Two sealed ball bearings, 12 x 28 x 8 mm, carry a drone's rotor shaft. They sit in one 27.98 mm bore, their facing sides 12 mm apart. We need the ring that keeps them apart, six to a drone and 1,800 a year.

The propeller pulls the shaft up with as much as 275 N. A clip hands that to the lower bearing, and from its outer ring it must reach the upper bearing's outer ring, which rests on a lip. The inner rings and the seals turn or give, so nothing may touch them; the outer rings begin at about 24 mm in diameter. The ring is dropped in by hand between the two bearings.

The thrust has to go from outer ring to outer ring and nowhere else, so this is a plain ring as wide as the outer rings' faces: 24 mm inside, 27.8 mm outside, 12 mm long.

Its end area is 155 mm², so 275 N presses it with 1.8 MPa. Strength doesn't matter; square, parallel ends do, because they align the bearings. Turning from 6061-T6 bar gives them in one chucking, and the ring grows with heat as an aluminium housing would.

The outside is about 0.2 mm smaller than the bore. The ring drops in without jamming, and the bearings, not the spacer, find their own seat. It has no groove or shoulder, so it fits either way up.

CAD program (CadQuery, mm):

```python
"""Bearing spacer."""

import cadquery as cq

BEARING_D = 28
BEARING_W = 8
BEARING_Z = (3, 23)
LIP_D = 24

SPACER_D, SPACER_L = BEARING_D - 0.2, BEARING_Z[1] - BEARING_Z[0] - BEARING_W

spacer = cq.Workplane("XY").circle(SPACER_D / 2).circle(LIP_D / 2).extrude(SPACER_L)

result = spacer
```
